The brush roller of a vacuum robot is an aluminium tube in a rubber sleeve. One end of it needs a piece that takes the drive and carries that end, yet slips off by hand when the roller is changed.

From the tube's end face, outward positive:
- the tube is 25 mm outside and 22 inside; the sleeve's body is 29 mm across and ends flush with it;
- the drive is an acetal square of 5.6 mm with 0.8 mm corners. It begins at +5 and points into the tube as far as -4.5, narrowing by 0.6° a side;
- a fixed bearing housing ends at +3.5.

The roller runs at 1,300 rpm with up to 0.24 N m and about 10 N sideways, among dust and hair. We need 3,000 a year.

The load is small, so ABS should do, moulded in one piece and bonded into the tube.

A 21.9 mm spigot enters the 22 mm bore by 10 mm. Its first 3 mm are straight and centre it; the rest tapers for the mould. A 1.5 mm flange, 29 mm across, covers the ends of tube and sleeve and stays 2 mm clear of the bearing housing.

The square socket is 5.8 mm at its mouth and narrows at the same 0.6° as the drive, which leaves about 0.27 mm across the flats along its whole length. That is loose enough to slip off by hand. The drive engages over 6 mm. In its play it turns by about 4° and bears on its four rounded corners. At 0.24 N m each of them presses with about 32 N along a line 6 mm long. By Hertz's formula, for acetal on ABS (2.8 and 2.3 GPa), the pressure peaks near 58 MPa. Under such a line, ABS with a yield strength of 40 MPa starts to yield near 1.8 × 40 = 72 MPa, so it holds while all four bear alike, but with little to spare. Moulded squares are never quite true: if only two opposite corners bear, each takes 65 N, the pressure peaks near 82 MPa, and the ABS yields there a little until the other two bear as well. This leaves out wear: before the mould is made, a socket machined from ABS must run at full torque in dust, and its play be measured.

The spigot is hollow round an 11.5 mm core, so the walls cool evenly. The socket runs right through, so the drive can't bottom.

The part in FreeCAD (millimetres):

```python
"""Roller socket. z runs along the roller's axis, outward positive; the tube's end face is at z = 84."""

import math

import FreeCAD as App
import Part
from FreeCAD import Vector

DRAFT = 1  # degrees
FINE = 0.6  # draft of the square socket
ROLLER_X = (-95, 84)
TUBE = (25, 1.5)


def disc(d, start, end, draft=DRAFT):
    """A round prism along z from start to end, narrowing by the draft."""
    height = abs(end - start)
    base, way = Vector(0, 0, start), Vector(0, 0, end - start)
    if not draft:
        return Part.makeCylinder(d / 2, height, base, way)
    return Part.makeCone(d / 2, d / 2 - height * math.tan(math.radians(draft)), height, base, way)


def rounded_square(width, r, z):
    c = width / 2 - r
    corners = [(c, c, 0), (-c, c, 90), (-c, -c, 180), (c, -c, 270)]
    arcs = [Part.makeCircle(r, Vector(x, y, z), Vector(0, 0, 1), a, a + 90) for x, y, a in corners]
    sides = [
        Part.makeLine(a.Vertexes[-1].Point, b.Vertexes[0].Point)
        for a, b in zip(arcs, arcs[1:] + arcs[:1])
    ]
    return Part.Wire([edge for pair in zip(arcs, sides) for edge in pair])


def plug(end):
    """What both ends of the roller have: a flange and a hollow spigot in the tube."""
    inside = TUBE[0] - 2 * TUBE[1]
    flange = disc(TUBE[0] + 4, end, end + 1.5, draft=0)
    spigot = disc(inside - 0.1, end, end - 3, draft=0)
    tip = disc(inside - 0.1, end - 3, end - 10)
    hollow = disc(inside - 4, end - 10, end - 1)
    return flange.fuse(spigot).fuse(tip).cut(hollow)


end = ROLLER_X[1]
body = plug(end).fuse(disc(11.5, end - 1, end - 7)).removeSplitter()

# the square socket narrows inward, its corner radius with it
inset = 8.5 * math.tan(math.radians(FINE))
socket = Part.makeLoft(
    [rounded_square(5.8 - 2 * inset, 0.6 - inset, end - 7), rounded_square(5.8, 0.6, end + 1.5)],
    True,
    True,
)

result = body.cut(socket)
Part.show(result)
```
